Please design the closure for the oil filler of a bench vacuum pump. Users open it by hand, without tools, to top up or change the oil.

It screws into the top of the oil box. Measured down from the box's flat round pad, 38.8 mm across, there is a ring seat 32 mm wide and 1.5 mm deep, then a G3/4 thread to a depth of 16 mm. An O-ring of 26.5 x 2 mm lies in the seat, and the closure has to squeeze it.

Inside are mineral oil and its mist at about 70 °C and up to 0.5 bar gauge. On the 32 mm seat that is 804 mm² x 0.05 N/mm² = 40 N.

The exhaust flange, 40 mm across, has its axis 60 mm away. Headroom over the pad is 74 mm. We need 3,000 a year.

The plug must turn by hand and hold warm oil mist at 0.5 bar. I mould it in PA6 with 30 % glass, which stands mineral oil at 70 °C. At 3,000 a year a mould that forms the thread too saves turning each plug.

The 38 mm collar spans the 32 mm seat and lands on the pad 3 mm all round. The ring is therefore squeezed from 2 to 1.5 mm, however hard the user tightens.

The G3/4 stub is 13 mm long. Its first 1.5 mm has no thread and, at 26.44 mm, centres the 26.5 mm ring. The other 11.5 mm gives six turns.

A 20 mm bore hollows the stub. It leaves about 2 mm under the thread's root and a 3 mm floor, so there is no thick core to shrink and pull the thread out of shape.

For finger and thumb, a drafted bar 27 mm long and 4.5 mm thick stands 9.5 mm above the collar's rim.

The model, in build123d:

```python
"""Filler plug."""

from build123d import *

DRAFT = 1.5
G34 = 26.44
STUB_L = 13
FILLER_D, FILLER_T, FILLER_GRIP = 38, 3, (27, 4.5)
DOWN = (Align.CENTER, Align.CENTER, Align.MAX)
WAYS = {"+X": (1, 0, 0), "-X": (-1, 0, 0), "+Y": (0, 1, 0), "-Y": (0, -1, 0), "+Z": (0, 0, 1), "-Z": (0, 0, -1)}


def side(way, level):
    """The plane at that coordinate, looking that way."""
    return Plane(Vector(WAYS["+" + way[1]]) * level, x_dir=WAYS["+Y" if way[1] == "X" else "+X"], z_dir=WAYS[way])


def on(plane, points):
    """Points of a piece as they fall on a plane."""
    return [tuple(plane.to_local_coords(Vector(p)))[:2] for p in points]


CENTRE = [(0, 0)]


def pad(plane, at, size, height, radius=0, taper=DRAFT):
    """Drafted bosses (size: a diameter) or blocks with round corners (size: two sides) that stand on a plane."""
    with BuildPart() as pads:
        with BuildSketch(plane):
            with Locations(*on(plane, at)):
                RectangleRounded(*size, radius) if radius else Circle(size / 2)
        extrude(amount=height, taper=taper)
    return pads.part


with BuildPart() as plug:
    add(pad(Plane.XY, CENTRE, FILLER_D, FILLER_T + 1, taper=1))
    add(pad(side("-Z", FILLER_T + 1), CENTRE, FILLER_D - 6, 1, taper=30), mode=Mode.SUBTRACT)
    add(pad(side("+Z", FILLER_T), CENTRE, FILLER_GRIP, 10.5, 1.8, 3))
    fillet(plug.edges().group_by(Axis.Z)[-1], 1)
    Cylinder(G34 / 2, STUB_L, align=DOWN)
    add(pad(side("+Z", -STUB_L), CENTRE, 20, STUB_L), mode=Mode.SUBTRACT)

result = plug.part
```
